Each corner of an air cylinder's two covers has an M8 tie rod that ends deep inside a counterbore, and the same spot must offer an M8 thread for mounting screws. One part does both jobs. The counterbore is 13 mm across and 26.5 deep; through an 8.5 mm hole in its floor the rod comes 9 mm up, 10 at most. The part is tightened from outside with 9 N m, must not stand above the cover, and passes up to 7.5 kN from screw to rod. The floor is die-cast aluminium. At eight per cylinder we need 160,000 a year.

It is a sleeve tapped right through: the tie rod takes the inner end and the mounting screw the outer. At 160,000 a year it is cold-formed from C10C, pierced and then tapped, with hardly any waste.

At 12.5 across it drops into the 13 mm counterbore, and at 26 long it stays 0.5 below the cover's face. There is no room for a spanner outside, so the drive is a hexagon socket, 8.1 across and 4 deep, wide enough for an M8 screw to pass.

Below it lie 22 mm of thread, of which the rod takes 9. The sleeve's wall has 72 mm², so 7.5 kN gives 104 MPa. Tightening presses the aluminium floor with 5,600 / 53 = 106 MPa.

The part in FreeCAD (millimetres):

```python
"""Tie-rod nut. A sleeve tapped right through: the tie rod takes its inner end, a mounting screw its outer end."""

import math

import FreeCAD as App
import Part
from FreeCAD import Vector

SMALL_EDGE = 0.3
TIE_THREAD_D = 8
TIE_NUT_D, TIE_NUT = 12.5, 26
TIE_KEY, TIE_KEY_DEPTH = 8.1, 4


def rims(part, d, *levels):
    """The round edges of diameter d at these heights."""
    return [e for e in part.Edges if isinstance(e.Curve, Part.Circle) and abs(2 * e.Curve.Radius - d) < 0.001 and any(abs(e.CenterOfMass.z - z) < 0.001 for z in levels)]


nut = Part.makeCylinder(TIE_NUT_D / 2, TIE_NUT)
nut = nut.cut(Part.makeCylinder(TIE_THREAD_D / 2, TIE_NUT))
nut = nut.makeChamfer(SMALL_EDGE, rims(nut, TIE_NUT_D, 0, TIE_NUT) + rims(nut, TIE_THREAD_D, 0))

key_r = TIE_KEY / 2 / math.cos(math.pi / 6)
corners = [Vector(key_r * math.cos(i * math.pi / 3), key_r * math.sin(i * math.pi / 3), TIE_NUT) for i in range(6)]
key = Part.Face(Part.makePolygon(corners + corners[:1]))
nut = nut.cut(key.extrude(Vector(0, 0, -TIE_KEY_DEPTH)))

result = nut
Part.show(result)
```
